- Task: keep carbon dust from leaving a bed of 4 mm pellets with the helium that rises through it.
- Two pads lie on each other, on the carbon and under a fine steel screen. Pressed, the pair has 8.8 mm of height.
- They sit in a steel tube with a 140 mm bore. No gas may slip past at the wall.
- The vessel is welded shut 20 mm above them; allow for 500 °C at the pad's edge. Later it is dried at 150 °C under vacuum.
- Nothing may be given off into clean helium.
- 6,000 pads a year.

Heat picks the material: wool or polyester would scorch beside the weld. Needled felt of E-glass bears about 550 °C. It needs no binder, but its fibres still carry a little organic size from spinning, which would fume beside the weld. So the felt has to be bought heat-cleaned, with the size burnt off; then it has nothing to give off.

Each pad is a plain disc, cut on a steel-rule die. At 142.5 mm it is 2.5 mm larger than the bore, so its edge is pressed against the wall all round and closes the way past. It is 5 mm thick. Two make 10 mm in 8.8 mm of room, so each is squeezed by 0.6 mm, or 12%. That keeps them in touch with the carbon if it settles a little, but 1.2 mm is all the pair can follow; larger settling has to be taken up elsewhere in the packing.

The model, in build123d:

```python
"""Felt pad."""

from build123d import *

SHELL_D = 146
WALL = 3
BORE = SHELL_D - 2 * WALL
FELT_D = BORE + 2.5  # oversize, to seal at the wall
FELT_T = 5
ON_FLOOR = (Align.CENTER, Align.CENTER, Align.MIN)
d = FELT_D
height = FELT_T

with BuildPart() as piece:
    Cylinder(d / 2, height, align=ON_FLOOR)

result = piece.part
```
